The electrics on a refrigerator's roof, 600 x 527 mm, need a lid whose front is also the control panel, level with a door 54 mm ahead of the roof. It rests on M4 standoffs 39 mm high, 250 mm to each side of the centreline and 70 and 480 mm behind the roof's front edge; a 15 W power supply and an alarm buzzer work inside. With openings centred 20.5 mm above the roof and distances right of centre, seen from the front, the front takes a lock at 0 (16 round, 14 across flats), a 71 x 29 controller at 101 and 13 x 19.3 switches at 187 and 220, and the rear an M4 earth stud at 70, a like switch at 108, 36 x 16 terminals at 150 and an M16 gland at 235; snap-in units suit a 1 mm panel, cleaning is with 70% ethanol, and we order 1,000 yearly.

A single folded tray, open below, makes lid and control panel in one piece. It is 600 x 581 mm and 40 mm deep, so it covers the roof and reaches forward to the door's face.

The sheet is 1.0 mm DC01, the thickness that the snap-in units grip. Laser cutting makes the many different openings without a tool for each, which suits 1,000 a year. Powder coating then gives a closed surface for wiping.

The lock's hole is 16.2 mm with flats 14.2 mm apart, so the lock can't turn with its key. The front wall runs the full width, and covers the corners that face the user. Between it and each side wall a 1 mm slit stays open, which shows from the side and, at its upper end, from above.

The rear wall has 28 upright slots, 22 x 4 mm, which let out the supply's heat and the buzzer's sound. Four 4.5 mm holes in the top take the screws, and the standoffs under them keep the sheet from being pulled down.

The model, in CadQuery:

```python
"""Top cover. Heights count from the floor, with the roof at Z_TOP; y runs back from the roof's front edge."""

import cadquery as cq

STIFF = 1.0
WIDTH, DEPTH, HEIGHT = 600, 527, 1829
Z_TOP = 1789
Y_DOOR = -54
Z_PANEL, X_CONTROL, X_ROCKERS = 1809.5, 101, (187, 220)
CONTROL_CUT, ROCKER_CUT = (71, 29), (13, 19.3)  # standard panel openings
X_EARTH, X_MUTE = 70, 108  # earth stud and battery switch
X_GLAND = 235
X_CONTACTS = 150
CONTACTS_CUT = (36, 16)
SIDES = (-1, 1)
COVER_SCREWS = [(s * 250, y) for s in SIDES for y in (70, 480)]
UP = (True, True, False)


def channel(width, length, h, t):
    """A bent strip of sheet along y, with its web on top and a flange down each side."""
    outer = cq.Workplane("XY").box(width, length, h, centered=UP).edges("|Y and >Z").fillet(2 * t)
    inner = cq.Workplane("XY").box(width - 2 * t, length, h - t, centered=UP).edges("|Y and >Z").fillet(t)
    return outer.cut(inner)


def pan(w, d, h, t):
    """A tray, open below, with four flanges."""
    corner = 2 * t
    sides = channel(w, d - 2 * corner, h, t)
    ends = channel(d, w - 2 * corner, h, t).rotate((0, 0, 0), (0, 0, 1), 90)
    return sides.union(ends)


def double_d(plane, d, flats, depth):
    """A round with two flats, which keys a part against turning."""
    return plane.circle(d / 2).extrude(depth).intersect(plane.rect(flats, 2 * d).extrude(depth))


# both panels are drawn as seen from the front
front = cq.Workplane("XZ", origin=(0, Y_DOOR, Z_PANEL))
back = cq.Workplane("XZ", origin=(0, DEPTH, Z_PANEL))

cover = pan(WIDTH, DEPTH - Y_DOOR, HEIGHT - Z_TOP, STIFF).translate((0, (Y_DOOR + DEPTH) / 2, Z_TOP))
cover = cover.union(  # covers the corners as seen from the front
    cq.Workplane("XY")
    .box(WIDTH, STIFF, HEIGHT - 2 * STIFF - Z_TOP, centered=(True, False, False))
    .translate((0, Y_DOOR, Z_TOP))
)

cover = (
    cover.copyWorkplane(front)
    .pushPoints([(X_CONTROL, 0)])
    .rect(*CONTROL_CUT)
    .cutBlind(-STIFF)
    .copyWorkplane(front)
    .pushPoints([(x, 0) for x in X_ROCKERS])
    .rect(*ROCKER_CUT)
    .cutBlind(-STIFF)
    .cut(double_d(front, 16.2, 14.2, -STIFF))
)

cover = (
    cover.copyWorkplane(back)
    .pushPoints([(X_CONTACTS, 0)])
    .rect(*CONTACTS_CUT)
    .cutBlind(STIFF)
    .copyWorkplane(back)
    .pushPoints([(X_GLAND, 0)])
    .circle(16.2 / 2)
    .cutBlind(STIFF)
    .copyWorkplane(back)
    .pushPoints([(X_MUTE, 0)])
    .rect(*ROCKER_CUT)
    .cutBlind(STIFF)
    .copyWorkplane(back)
    .pushPoints([(X_EARTH, 0)])
    .circle(4 / 2)
    .cutBlind(STIFF)
)

cover = (
    cover.copyWorkplane(cq.Workplane("XY", origin=(0, 0, Z_TOP)))
    .pushPoints(COVER_SCREWS)
    .circle(4.5 / 2)
    .cutBlind(HEIGHT - Z_TOP)
)

# vents for supply and buzzer
vents = (
    cq.Workplane("XZ", origin=(-110, DEPTH, Z_PANEL))
    .rarray(10, 10, 28, 1)
    .slot2D(22, 4, 90)
    .extrude(STIFF)
)

result = cover.cut(vents)
```
